- Job: the upright of a short welded stand that carries a robot arm on a bench.
- Below: a steel plate 190 mm square and 12 mm thick. Its four M10 anchor screws, with 16 mm heads, sit 78 mm from the centre in x and y and are tightened with an angled key in the gap between the plates.
- Above: a steel plate 170 mm square and 15.5 mm thick. The gap between the two plates is 97.5 mm. Among the upper plate's through holes are two of 8 mm for the arm's dowels, which enter 8 mm deep, at x 64, y 17 and x −64, y −17 from the centre, and four of 7 mm, 60 mm from the centre in x and y, which the arm's foot leaves open.
- A 10.5 mm cable enters at the back, and cables of 8.5 and 6.5 mm leave at the front. Both openings take grommets for a 25 mm hole, centred 56 mm above the lower plate.
- Load: allow 250 N m of tilting in any direction at a sudden stop, and 160 N m of twist. The arm reaches 922 mm and should repeat within 0.05 mm.
- Indoors, with coolant splash.
- 1,500 a year.

Stiffness decides this part, since any tilt is magnified over 922 mm. I take square tube in S235, 130 mm wide with a 4 mm wall, which welds readily to both plates. Its second moment of area is about 5.2 million mm⁴. Under 250 N m it tilts by 250,000 × 97.5 / (210,000 × 5.2 × 10⁶) = 0.00002 rad, or 0.02 mm at full reach. Nominal stress stays below 5 N/mm², even through the cable holes and the drain notch.

The width leaves 20 mm of plate outside the tube at the top and 30 mm at the bottom, which is room for a weld all round. At the top, though, the two dowel holes straddle the tube's wall and reach almost 3 mm outside it, into the weld. They must be drilled and reamed after welding, and only 10 mm deep instead of through. The rounded corners stay about 13 mm clear of the anchor heads, so an angled key gets in.

The tube is sawn to 97.5 mm. Two 25 mm holes are drilled in opposite faces, 56 mm up, and a half-round drain notch, 12 mm wide and 6 mm high, is milled into the lower edge of the front face. Flat faces let the grommets seat evenly, which a round tube would not. It is painted after welding.

Coolant gets in through the upper plate's 7 mm holes, which open into the tube's corners, and between the two cables at the front. Without a drain it could stand 43 mm deep, up to the cable holes. The notch lets it out at the level of the lower plate, where a 6 mm hole clear of the weld would keep back some 5 mm. The weld must stop on each side of the notch, or it would dam it.

The part in FreeCAD (millimetres):

```python
"""Pedestal column."""

import FreeCAD as App
import Part
from FreeCAD import Vector

SOLE_T = 12
COLUMN_W, COLUMN_WALL, COLUMN_R, COLUMN_H = 130, 4, 6, 97.5
BUSH_Z = 68
BUSH_HOLE = 25
DRAIN_D = 12  # centred on the lower edge, so that half of it makes a notch; the weld stops on each side


def rounded_bar(w, r):
    """Square bar on the XY plane, centred on Z, with rounded upright edges."""
    bar = Part.makeBox(w, w, COLUMN_H, Vector(-w / 2, -w / 2, 0))
    return bar.makeFillet(r, [e for e in bar.Edges if e.BoundBox.ZLength > COLUMN_H / 2])


column = rounded_bar(COLUMN_W, COLUMN_R).cut(
    rounded_bar(COLUMN_W - 2 * COLUMN_WALL, COLUMN_R - COLUMN_WALL)
)

# The bush hole goes through both walls, the drain through the one at -y
start = -COLUMN_W / 2 - 1
bush_hole = Part.makeCylinder(
    BUSH_HOLE / 2, COLUMN_W + 2, Vector(0, start, BUSH_Z - SOLE_T), Vector(0, 1, 0)
)
drain = Part.makeCylinder(DRAIN_D / 2, COLUMN_WALL + 2, Vector(0, start, 0), Vector(0, 1, 0))
column = column.cut(bush_hole).cut(drain).removeSplitter()

result = column
Part.show(result)
```
